An air-driven pump with two bellows needs a spool that sends air to one while the other exhausts, and swaps them at each end of the stroke, about five times a second.

Distances are along the spool's bore from its inlet end. The bore is 14 mm to 87, then 20 mm. Air at 5.5 bar always stands at 0. Ways of 5 mm lead to the bellows at 40 and 60, and to exhaust at 50; a 2 mm vent to open air is at 88. The spool rests on the bore's end at 0 and travels 10, until a pin at 111 stops it.

The outer end of the large bore is briefly joined to supply or to open air near each end of the pump's stroke, through an opening that narrows to 1.6 mm² at the very end. In between it is closed, and the spool must hold its position. The air is dry. An O-ring 16 x 2 is available. 120 a year.

Air alone should move and hold this spool, so it has two diameters. Supply on the 14 mm end pushes outward with 85 N. With the 20 mm end charged as well, the net force is 88 N inward.

It is turned from PEEK, which runs dry. The lands are 13.96 mm, so they seal by fit; the piston carries the O-ring. Three waists of 10 mm diameter do the switching. At rest they lie at 22 to 32, 37.5 to 52.5 and 58 to 68. A 6 mm central bore feeds the outer two, and the middle one exhausts.

To hold between pulses, a 0.6 mm hole leaks supply from the last waist to the piston's outer side. A 1.2 mm hole at 82 is covered at rest. Past mid travel it leaves the small bore and vents the piston through four times the area, so the leak cannot push the spool back.

The return limits the size of this hole. At the very end of the stroke the supply pulse comes in through 1.6 mm², while a 1.5 mm hole would let out through 1.8 mm². Orifice flow then gives 4.3 bar on the piston's outer side and 2.0 bar under it, so at best 20 N inward. Losses in the ways and the O-ring's friction can take all of that, and the pump would stop. The 1.2 mm hole gives 53 N inward before those losses, and the leak then pushes with only 21 N against the 85 N that hold the spool out.

The spool is 101 mm long, which leaves the 10 mm of travel.

The part in FreeCAD (millimetres):

```python
"""Shuttle spool. z points outward; z = 0 is the middle of the 14 mm part, 45 from the bore's inlet end at rest. Supply is in the outer waists and on the small end, exhaust in the middle waist. It holds itself at both ends of its travel:
at home the small hole keeps its piston charged; past mid travel the larger one is out of the bore and keeps the piston vented."""

import FreeCAD as App
import Part
from FreeCAD import Vector

AIR_FIT = 0.04
PLUG_PIN_D = 8
SPOOL_D = 14
SPOOL_PISTON_D = 20
SPOOL_HALF = 45
SPOOL_WAIST = 18
SPOOL_PISTON_L, SPOOL_END, SPOOL_BORE_END, SPOOL_FEEDS, HOLD_BORE = 7, SPOOL_HALF + 11, 17, (-SPOOL_WAIST, 16), 4
HOLD_FEED, HOLD_VENT, HOLD_CROSS = (0.6, 22), (1.2, 37), (2, SPOOL_END - 2)  # size and place of the spool's holes that lead to its piston
AIR_WAY_D = 5
SPOOL_BORE = 6
SEAL_GROOVE = 2.65
X, Z = Vector(1, 0, 0), Vector(0, 0, 1)


def rod(d, start, way, length):
    return Part.makeCylinder(d / 2, length, start, way)


def ring(inner_d, outer_d, start, end):
    return rod(outer_d, Z * start, Z, end - start).cut(rod(inner_d, Z * start, Z, end - start))


def groove(inner_d, outer_d, middle, width):
    return ring(inner_d, outer_d, middle - width / 2, middle + width / 2)


land, piston, crown = (SPOOL_D - AIR_FIT) / 2, SPOOL_PISTON_D / 2 - 0.04, SPOOL_HALF + SPOOL_PISTON_L

body = rod(2 * land, Z * -SPOOL_HALF, Z, 2 * SPOOL_HALF)
body = body.makeChamfer(0.5, [e for e in body.Edges if e.BoundBox.ZMax < 0])
head = rod(2 * piston, Z * SPOOL_HALF, Z, SPOOL_PISTON_L)
head = head.makeChamfer(0.5, [e for e in head.Edges if isinstance(e.Curve, Part.Circle)])
pin = rod(PLUG_PIN_D, Z * crown, Z, SPOOL_END - crown)
part = body.fuse(head).fuse(pin).removeSplitter()

cuts = [groove(10, SPOOL_D, middle, width) for middle, width in ((-SPOOL_WAIST, 10), (0, 15), (SPOOL_WAIST, 10))]
cuts.append(groove(SPOOL_PISTON_D - 3.4, SPOOL_PISTON_D, SPOOL_HALF + SPOOL_PISTON_L / 2, SEAL_GROOVE))
cuts.append(rod(SPOOL_BORE, Z * -SPOOL_HALF, Z, SPOOL_HALF + SPOOL_BORE_END))
cuts += [rod(AIR_WAY_D, Vector(-SPOOL_D / 2, 0, z), X, SPOOL_D) for z in SPOOL_FEEDS]
cuts.append(rod(HOLD_BORE, Z * SPOOL_END, Z * -1, SPOOL_END - HOLD_FEED[1] + 1))
cuts += [rod(d, Z * z, X * -1, SPOOL_D / 2) for d, z in (HOLD_FEED, HOLD_VENT, HOLD_CROSS)]
for tool in cuts:
    part = part.cut(tool)

result = part.removeSplitter()
Part.show(result)
```
